- Gives two screws of a display's top bar a hold in the end of a post made of 2.66 mm steel sheet. One lug sits on each side of the post.
- Datum: midway between the two screws, at the post's end face, on which the bar rests.
- Screws: M5 x 12, 22 mm apart, parallel to the post's wall. They pass through 5 mm of bar first.
- Wall: flat, its inner face 11.3 mm from the line of the screws. The lug is joined to this face.
- Room: along the wall, a cable hole begins 19 mm to one side of the datum, and another wall stands 21 mm to the other side. The cover's wall lies over a flange of the post, which is notched for the lug: the notch is 11.9 mm deep from the end face, and its edge stands 18 mm from the datum, on the side away from the cable hole.
- Load: 50 N on the bar's far end, 686 mm out, twists the joint with 34 N m. Over four screws that is about 360 N sideways on each.
- 400 a year.

Sheet of 2.66 mm holds little more than three turns of an M5 thread, so the screws need a thicker piece. The lug is a 35 x 20 mm block, laser-cut from 7.94 mm S235 and welded inside the post or its cover, level with the end. Past the bar's 5 mm, each screw has 7 mm left, and the plate takes all of it: 1.4 times the thread's diameter.

One long edge lies against the wall, where it is welded. From there the block reaches 20 mm inward, which puts the screws near its middle, 8.7 mm from the free edge. Lengthwise it ends 17.5 mm from the datum on both sides, 1.5 mm short of the cable hole. In the flange's notch the cover's lug has only 0.5 mm to spare at its end, but 4 mm below, so its weld runs along the underside and not round that end. The M5 holes are drilled and tapped after welding, so that heat and jig play do not shift them. The corners are rounded by 1 mm.

CAD program (FreeCAD, mm):

```python
"""Post lug. Welded in the top of the post and of its cover; the bar's screws tie the two together."""

import FreeCAD as App
import Part
from FreeCAD import Vector

POST_T = 2.66
PLATE_T = 7.94
POST_DEEP = 70
BAR_SCREW_Y = 21
BAR_SCREW_APART = 22
POST_LUG = (35, 20)

y = POST_DEEP / 2 - POST_T - POST_LUG[1] - BAR_SCREW_Y
lug = Part.makeBox(*POST_LUG, PLATE_T, Vector(-POST_LUG[0] / 2, y, -PLATE_T))
lug = lug.makeFillet(1, [e for e in lug.Edges if e.BoundBox.ZLength > PLATE_T / 2])
for x in (-BAR_SCREW_APART / 2, BAR_SCREW_APART / 2):
    lug = lug.cut(Part.makeCylinder(5 / 2, PLATE_T + 2, Vector(x, 0, -PLATE_T - 1)))  # M5

result = lug
Part.show(result)
```
